A 5.8 GHz helical antenna needs something to hold its wire in shape. Datum: the front face of its backplate, z along the antenna's axis.

The wire is 1 mm copper, already coiled right-handed: 15 turns at 8.6 mm radius and 12.9 mm pitch, starting at z = 4 and -135°. It must keep that shape in rotor wash and vibration, with as little plastic near it as practical. A reflector disc, 50 mm across and 0.5 mm thick, lies on the backplate under this part. The feed's 4.2 mm barrel comes through it at 8.6 mm radius and -124°.

A dome slides over from the front and clamps this part by its rim, with a conical seat inside. The dome's mouth is 23.5 mm across, and everything ahead of the rim has to pass through it. One per aircraft, 200 a year.

Holding the wire at four points a turn fixes its radius and pitch with little plastic, so the former is four fins in a cross, 2.6 mm thick, on a round foot. Where the wire crosses a fin there is a rounded tooth with a hole, 60 in all, and the coil is screwed in from the end.

The holes are 2 mm for a 1 mm wire. In crossing a fin the wire climbs 2.6 x 12.9 / 54 = 0.62 mm, so a close-fitting hole would jam it. The teeth reach 11.3 mm radius, which leaves about 0.4 mm a side in the dome's mouth.

The foot matches the reflector at 50 mm across and is 2 mm thick. Its 1.2 mm chamfer meets the dome's cone, which centres and clamps it without screws. A 4.6 mm hole clears the feed. It is printed solid in PETG, upright on its foot, 197 mm tall.

CAD program (FreeCAD, mm):

```python
"""Helix former. Four fins on a foot; the wire passes through a hole in each tooth."""

import math
import FreeCAD as App
import Part
from FreeCAD import Vector

REFLECTOR_D, REFLECTOR_T, FORMER_FOOT, FOOT_CONE = 50, 0.5, 2, 1.2
FORMER_L, FIN_T, FIN_R, TOOTH_R, TOOTH_ROUND = 196, 2.6, 8.6, 11.3, 5.5
COIL_R = 8.6
COIL_PITCH = 12.9
COIL_TURNS = 15
COIL_FROM = 4
COIL_START = -135
COIL_HOLE = 2
FEED_D = 4.2
FEED_LAP = 11
Y = Vector(0, 1, 0)
Z = Vector(0, 0, 1)


def boss(at, way, d, length):
    """Feature: a round boss."""
    return Part.makeCylinder(d / 2, length, Vector(*at), way)


def bore(shape, at, way, d, depth):
    """Feature: a flat-bottomed hole."""
    return shape.cut(boss(at, way, d, depth))


def around(d, count, start=0):
    return [(d / 2 * math.cos(math.radians(start + 360 * k / count)), d / 2 * math.sin(math.radians(start + 360 * k / count))) for k in range(count)]


FEED = around(2 * COIL_R, 1, COIL_START + FEED_LAP)[0]

former = boss((0, 0, REFLECTOR_T), Z, REFLECTOR_D, FORMER_FOOT)
top = REFLECTOR_T + FORMER_FOOT
former = former.makeChamfer(FOOT_CONE, [e for e in former.Edges if abs(e.CenterOfMass.z - top) < 0.01])
former = bore(former, (*FEED, 0), Z, FEED_D + 0.4, 4)

fins = []
for angle in (0, 90, 180, 270):
    first = COIL_FROM + COIL_PITCH * ((angle - COIL_START) % 360) / 360
    passes = [first + k * COIL_PITCH for k in range(COIL_TURNS)]
    corner = Vector(0, -FIN_T / 2, REFLECTOR_T + 1)
    fin = Part.makeBox(FIN_R, FIN_T, FORMER_L, corner)
    fin = fin.fuse([boss((TOOTH_R - TOOTH_ROUND, -FIN_T / 2, z), Y, 2 * TOOTH_ROUND, FIN_T) for z in passes])
    fin = fin.cut([boss((COIL_R, -FIN_T, z), Y, COIL_HOLE, 2 * FIN_T) for z in passes])
    fin = fin.common(Part.makeBox(TOOTH_R + 1, 2 * FIN_T, FORMER_L, Vector(0, -FIN_T, REFLECTOR_T + 1)))
    fins.append(fin.removeSplitter().rotated(Vector(0, 0, 0), Z, angle))

result = former.fuse(fins).removeSplitter()
Part.show(result)
```
